Belts run along both sides of a welding robot's forearm, each behind a cast cover. Design the seal between cover and forearm.

- Datum in mm: x along the forearm, z up, wrist pivot at (640, 0).
- The forearm's flat rim is 10.6 wide; a motor window (x 271 to 337) takes up to 1.4 off its inner edge at the top, and the wrist reducer's seat 0.5 round the pivot. The rim's outer edge joins these arcs by tangents: (262, 4) R18.1; (440, −164) R171.9, hollow; (640, 0) R61.1; (440, −148) R268.1; (262, 100) R18.1.
- M4 screws pass at (252.2, −4.2), (324, −0.6), (399.3, 9.4), (480.6, 8.5), (566.3, −27.2), (654.4, −53.9), (695.8, 0), (659.4, 52.3), (574.3, 82.9), (489.6, 110), (410, 114.4), (330, 113.5), (252.2, 108.2).
- Tightened, the faces stand 0.8 apart.
- Water, dust and some grease; no motion in the joint. Covers come off for belt service.
- Both sides have the same outline: 3,000 a year.

A cover that comes off for belt service needs a seal that comes off with it, so I choose a flat ring of NBR, which stands grease. At 1 mm thick it is squeezed by 20 % in the 0.8 mm gap.

The ring covers the whole 10.6 mm rim. The thirteen 4.5 mm holes lie along its middle and leave about 3 mm of rubber on each side, of which 2.2 mm is still clamped beside the motor window, so water has no short way past a screw. A narrower ring would lose that land first. The holes also hold the limp ring in place while the cover goes on.

The ring is about 457 × 181 mm. I keep it in one piece, because every butt joint would be a possible leak. A steel-rule die cuts both edges and all holes in one stroke. The ring is flat and has no front or back, so turned over it fits the other side, and one die serves all 3,000.

The part in CadQuery (millimetres):

```python
"""Cover gasket, drawn flat: the brief's x along x, its z along y, and the thickness along z."""

import math
import cadquery as cq


def polar(radius, angle, u=0, v=0):
    return u + radius * math.cos(math.radians(angle)), v + radius * math.sin(math.radians(angle))


WRIST_X = 640
DRAFT = 1.5
GASKET_T = 1
CLEAR = {3: 3.4, 4: 4.5, 5: 5.5, 6: 6.6, 8: 9, 10: 11, 12: 13.5, 16: 18}
FORK_HALF = 74
RIM = 10.6
FOREARM_SIDE = [(262, 4, 20), (440, -164, -170), (WRIST_X, 0, 63), (440, -148, 270), (262, 100, 20)]  # x, z
COVER_SCREWS = [(250, -6), (325, -8), (400, 4), (480, 6), (565, -30), (655, -56), (697, 0), (660, 54), (575, 85), (490, 112), (410, 116), (330, 115), (250, 110)]


def lean(height, draft=DRAFT):
    return abs(height) * math.tan(math.radians(draft))


def outline(circles, inset=0):
    """Arcs anticlockwise round circles, to be joined by tangents; a negative radius is a hollow bend."""
    circles = [(u, v, r - inset) for u, v, r in circles]
    pairs = list(zip(circles, circles[1:] + circles[:1]))
    normals = [math.degrees(math.atan2(b[1] - a[1], b[0] - a[0]) - math.acos((a[2] - b[2]) / math.dist(a[:2], b[:2]))) for a, b in pairs]
    arcs = []
    for (u, v, r), before, after in zip(circles, normals[-1:] + normals, normals):
        sweep = (after - before) % 360 - 360 * (r < 0)
        arcs.append([polar(r, before + sweep * t, u, v) for t in (0, 0.5, 1)])
    return arcs


def plate(inset):
    """The forearm's side outline, drawn in by inset, as thick as the gasket."""
    arcs = outline(FOREARM_SIDE, inset)
    sketch = cq.Workplane("XY").moveTo(*arcs[0][0])
    for start, middle, end in arcs:
        if start != arcs[0][0]:
            sketch = sketch.lineTo(*start)
        sketch = sketch.threePointArc(middle, end)
    return sketch.close().extrude(GASKET_T)


RIM_INSET = lean(FORK_HALF)


def cover_bolt(x, z):
    """The place nearest to x, z on the middle of the rim."""
    arcs = outline(FOREARM_SIDE, RIM_INSET + RIM / 2)
    points = []
    for (u, v, _), (start, middle, end), following in zip(FOREARM_SIDE, arcs, arcs[1:] + arcs[:1]):
        # on the arc
        point = polar(math.dist((u, v), start), math.degrees(math.atan2(z - v, x - u)), u, v)
        if math.dist(point, middle) <= math.dist(start, middle):
            points.append(point)
        # on the tangent that follows it
        du, dv = following[0][0] - end[0], following[0][1] - end[1]
        t = ((x - end[0]) * du + (z - end[1]) * dv) / (du**2 + dv**2)
        t = min(max(t, 0), 1)
        points.append((end[0] + t * du, end[1] + t * dv))
    nearest = min(points, key=lambda p: math.dist(p, (x, z)))
    return round(nearest[0], 1), round(nearest[1], 1)


holes = (
    cq.Workplane("XY")
    .pushPoints([cover_bolt(x, z) for x, z in COVER_SCREWS])
    .circle(CLEAR[4] / 2)
    .extrude(GASKET_T)
)

gasket = plate(RIM_INSET).cut(plate(RIM_INSET + RIM)).cut(holes)

result = gasket
```
